We need the plate that closes the cable box at the rear of a robot's base and holds everything that plugs in there. Datum: floor level and the box's centre line.

The box's face runs from height 20 to 230, 170 mm wide at the top and, by the casting's draft, 181 mm at the foot, with a 144 × 184 mm mouth. It has eight M5 threads, at 78.5 either side and heights 38, 96, 154 and 212.

Outside go:
- a power socket: 47.6 mm barrel, four M4 on a 44.45 mm square, 56 mm plug;
- a signal socket: 41.3 mm barrel, four M3 on 39.7 mm, 50 mm plug;
- threaded fittings of 24 (welding), 12 (gas), 24 (battery holder) and 16 mm (grease).

Inside go a 48 × 80 mm circuit board on four M3 standoffs (39 × 71 mm), an earth screw M5, and a harness bracket on two M5 at height 57.5, 22 and 40 to the left of the centre line, seen from outside. Plugs get pulled and kicked. 400 a year.

Everything here screws to one flat face, so a laser-cut plate of mild steel is enough. At 5 mm thick it takes threads directly: ten turns of M3, seven of M4, six of M5. That saves loose nuts behind the sockets, where no hand reaches once the plate is on. Only the four threaded fittings keep a nut each on the inside, tightened before the plate goes on. Steel also conducts, so one earth screw bonds the whole plate.

The outline is a rectangle of 170 × 210 mm with 8 mm corners; at the foot, the box's draft leaves 5.5 mm of its face bare on each side. The two large sockets sit one above the other on one side, 66 mm apart. Their plugs, 56 and 50 mm across, then leave 13 mm between them, and 20.5 mm of plate remains between the 49 and 42 mm holes. The welding and grease fittings go to the other side, the gas fitting low in the middle, and the battery holder above it. The board lies behind the free upper corner.

After cutting, the threads are drilled and tapped, the edges tumbled because hands meet them, and the plate powder coated. For that the threads are plugged, and a 12 mm circle round the earth screw's hole is masked on the inside: powder insulates, and the earth lug needs bare steel.

The part in FreeCAD (millimetres):

```python
"""Connector plate.

Seen from outside, x points left from the box's centre line, and y down from floor level, so that heights are negative on the plate.
The inside face is z = 0, and the outside z = 5.
"""

import math
import FreeCAD as App
import Part
from FreeCAD import Vector


def flipped(points):
    """Points as they lie on their plane, seen from its other side."""
    return [(u, -v) for u, v in points]


def grid(u, v, at=(0, 0)):
    return [(at[0] + a * u / 2, at[1] + b * v / 2) for a, b in ((-1, -1), (1, -1), (1, 1), (-1, 1))]


CLEARANCE = {3: 3.4, 4: 4.5, 5: 5.5, 6: 6.6, 8: 9, 10: 11, 12: 13.5}

FOOT_T = 20
BOX_HALF = 85
BOX_TOP = 230
BOX_RIM = 13
PLATE_T = 5
PLATE_BOLTS = flipped([(side * (BOX_HALF - BOX_RIM / 2), z) for side in (-1, 1) for z in (38, 96, 154, 212)])


def sized(points, d):
    return [(u, v, d) for u, v in points]


class Connector:
    """A box-mounting receptacle of MIL-DTL-5015 and its plug; at: its place on the connector plate."""

    def __init__(self, at, holes, screw, barrel):
        self.at = at
        self.holes = holes
        self.screw = screw
        self.barrel = barrel

    @property
    def screws(self):
        return grid(self.holes, self.holes, self.at)


POWER = Connector((42, -188), 44.45, 4, 47.6)  # shell 32
SIGNAL = Connector((42, -122), 39.7, 3, 41.3)  # shell 28, so that neither plug goes on the other socket
WELD_SOCKET, WELD_SOCKET_D, GAS_SOCKET, GAS_SOCKET_D = (-42, -66), 24, (0, -62), 12
BOARD_AT = (-44, 165)
BOARD_SCREWS = grid(39, 71)
CELL_HOLDER = (-3, -152)
CELL_HOLDER_D = 24
GREASE_OUTLET, GREASE_OUTLET_D = (-48, -104), 16
PLATE_EARTH_AT = (36, 82)
STAY_Z = 35
STAY_Y = (14, 48)
STAY_H = 30
STAY_BOLTS = [(y, STAY_Z + STAY_H - 7.5) for y in (STAY_Y[0] + 8, STAY_Y[1] - 8)]
STANDOFFS = [(BOARD_AT[0] + u, BOARD_AT[1] + v) for u, v in BOARD_SCREWS]
BULKHEADS = [(WELD_SOCKET, WELD_SOCKET_D), (GAS_SOCKET, GAS_SOCKET_D), (CELL_HOLDER, CELL_HOLDER_D), (GREASE_OUTLET, GREASE_OUTLET_D)]

# round holes (u, v, diameter)
holes = sized(PLATE_BOLTS, CLEARANCE[5])
holes += [(*c.at, math.ceil(c.barrel + 0.5)) for c in (POWER, SIGNAL)]
holes += [(*place, d + 0.4) for place, d in BULKHEADS]

# tapped through, the diameter being the thread's size
for c in (POWER, SIGNAL):
    holes += sized(c.screws, c.screw)
holes += sized(flipped([PLATE_EARTH_AT, *STAY_BOLTS]), 5)
holes += sized(flipped(STANDOFFS), 3)

plate = Part.makeBox(2 * BOX_HALF, BOX_TOP - FOOT_T, PLATE_T, Vector(-BOX_HALF, -BOX_TOP, 0))
upright = [e for e in plate.Edges if e.BoundBox.ZLength > PLATE_T / 2]
plate = plate.makeFillet(8, upright)
plate = plate.cut([Part.makeCylinder(d / 2, PLATE_T + 2, Vector(u, v, -1)) for u, v, d in holes])

result = plate
Part.show(result)
```
